- Closes the front of a robot joint and holds its gear ring to the housing web.
- Datum: z = 0 is the housing's front face, plus toward the output.
- Housing: 76 mm pocket with its floor at z = −0.5, and a 58 mm hole through the web.
- Gear ring behind the web: ten M3 threads on a 63.5 mm circle from 90°, from z = −2.5 to −6. Its nose fills the web's hole up to z = −0.6, and four 3 mm spring pins on the screws' circle end level with it; both must stay clear of this part.
- Main bearing: its 55 mm outer ring stands forward to z = 0.5 and must stay untouched.
- Output flange: 48 mm, turning at 60 rpm through the middle. A customer's link lies on its face at z = 3.5 and sweeps over this part.
- Load: 300 N pushing the gear ring rearward, or a 24.5 N m tilt, about 154 N at the worst screw.
- Indoor dust; 1,000 needed yearly.

This part clamps the web against the gear ring and must leave the bearing alone. It is turned and parted from 6061-T6 bar, drilled, countersunk and anodised black.

The outside is 75.95 mm, a 0.05 mm fit in the pocket. The plate is 2.5 mm thick at the screws. A 6.3 mm countersink takes 1.45 mm of that and leaves 1.05 mm of straight hole under each head. Its front stands at z = 2, so the link passes 1.5 mm above it and the screw heads lie flush.

Behind, a 55.4 mm counterbore clears the bearing by 0.2 mm round and over it, so the plate seats on the housing alone. The remaining lip is 0.8 mm thick and reaches in to 49 mm. That leaves a 0.5 mm gap round the output flange, narrow enough to keep coarse dirt off the bearing seal. A 55 mm recess, 0.5 mm deep, surrounds the opening.

The part in OpenSCAD (millimetres):

```openscad
// Retaining plate.

$fn = 96;
RING_FN = 360;
EPS = 0.01;

SEAM = 0.1;
EDGE = 0.2;
PILOT_PLAY = 0.05;
PLATE_D = 76;
PLATE_Z = 2;
PLATE_SEAT_Z = -0.5;
PLATE_RECESS_D = 55;
PLATE_RECESS_Z = 1.5;
PLATE_BORE = 49;
PLATE_SCREWS = 10;
PLATE_PCD = 63.5;
PLATE_START = 90;
PLATE_CLEAR = 0.2;  // round and over the front main bearing, so that the plate seats on the housing alone
M3_FLAT = [3, 5.5, 1.65, 6.3];  // ISO 7046
M3_CLEARANCE = 3.4;
MAIN_OD = 55;  // 6709-2RS
MAIN_FRONT_Z = 0.5;  // of the outer ring

// [diameter, z, chamfer]
PLATE_SECTION = [
    [PLATE_BORE, PLATE_RECESS_Z],
    [PLATE_RECESS_D, PLATE_RECESS_Z],
    [PLATE_RECESS_D, PLATE_Z, SEAM],
    [PLATE_D - PILOT_PLAY, PLATE_Z, EDGE],
    [PLATE_D - PILOT_PLAY, PLATE_SEAT_Z, EDGE],
    [MAIN_OD + 2 * PLATE_CLEAR, PLATE_SEAT_Z, EDGE],
    [MAIN_OD + 2 * PLATE_CLEAR, MAIN_FRONT_Z + PLATE_CLEAR],
    [PLATE_BORE, MAIN_FRONT_Z + PLATE_CLEAR, EDGE]
];

function spaced(count, start = 0) = [for (k = [0 : count - 1]) start + 360 * k / count];

function toward(a, b, distance) = a + (b - a) / norm(b - a) * distance;

// The [radius, z] corners of a half section, with its chamfers cut.
function outline(section) =
    let (n = len(section), corners = [for (c = section) [c[0] / 2, c[1]]])
    [for (k = [0 : n - 1])
        each len(section[k]) == 3
            ? [for (other = [corners[(k + n - 1) % n], corners[(k + 1) % n]])
                toward(corners[k], other, section[k][2])]
            : [corners[k]]];

// Places on a pitch circle, each turned with its angle.
module circle_of(pcd, angles, z = 0) {
    for (a = angles)
        rotate([0, 0, a])
            translate([pcd / 2, 0, z])
                children();
}

// A through hole with a 90 degree countersink, down from z = 0.
module countersink_hole(d, head_d, depth) {
    translate([0, 0, -depth - EPS])
        cylinder(h = depth + 2 * EPS, d = d);
    translate([0, 0, -head_d / 2 + d / 4])
        cylinder(h = head_d / 2 - d / 4 + EPS, r1 = d / 4, r2 = head_d / 2 + EPS);
}

difference() {
    rotate_extrude($fn = RING_FN)
        polygon(outline(PLATE_SECTION));
    circle_of(PLATE_PCD, spaced(PLATE_SCREWS, PLATE_START), PLATE_Z)
        countersink_hole(M3_CLEARANCE, M3_FLAT[3], PLATE_Z - PLATE_SEAT_Z);
}
```
